- Push-pull link that makes a spray nozzle follow its servo on a drone's lance.
- The servo's axis and the nozzle's are parallel and 120 mm apart. Their levers are equal, and both must turn through the same angle.
- At each end the link turns on a bronze bush, 3.96 mm in diameter and 3.2 mm long, clamped between the lever and a screw's head.
- Motion: ±15°, swept twice a second for as long as the water runs.
- Force: up to 550 N, push or pull, when a knock on the nozzle turns it against the servo.
- It sits in the spray, with detergent and grit, and gets no grease.
- Play shows directly as error in the jet's aim.
- 120 a year.

Pushing is the hard case, because a thin strip buckles. At 5 mm wide and 2 mm thick, a 120 mm strut with pinned ends would give way at about 440 N, less than the knock. At 2.5 mm it holds about 860 N, and it still leaves 0.7 mm of the bush's length free.

In tension the same strip bears 550 / 12.5 = 44 MPa. The eyes are 9 mm across with 4 mm holes, so the metal beside each hole has the same 12.5 mm² and the same stress.

Holes exactly 120 mm apart complete a parallelogram, so nozzle and servo turn alike. A laser-cut hole is too rough for a bearing, so both are drilled and reamed in one jig.

304 stainless resists the spray without a coating that could wear off in the joints. The outline is laser-cut, then tumbled and passivated.

The model, in FreeCAD:

```python
"""Aim link."""

import math
import FreeCAD as App
import Part
from FreeCAD import Vector

LINK_L = 120
LINK_T = 2.5
LINK_PIN_D = 4

x = 5 / 2
y = math.sqrt(4.5**2 - x**2)  # where the bar's sides meet the round ends

outline = Part.Wire([
    Part.Arc(Vector(-x, y, 0), Vector(0, -4.5, 0), Vector(x, y, 0)).toShape(),
    Part.LineSegment(Vector(x, y, 0), Vector(x, LINK_L - y, 0)).toShape(),
    Part.Arc(Vector(x, LINK_L - y, 0), Vector(0, LINK_L + 4.5, 0), Vector(-x, LINK_L - y, 0)).toShape(),
    Part.LineSegment(Vector(-x, LINK_L - y, 0), Vector(-x, y, 0)).toShape(),
])
link = Part.Face(outline).extrude(Vector(0, 0, LINK_T))

for pin_y in (0, LINK_L):
    link = link.cut(Part.makeCylinder(LINK_PIN_D / 2, LINK_T, Vector(0, pin_y, 0)))

result = link
Part.show(result)
```
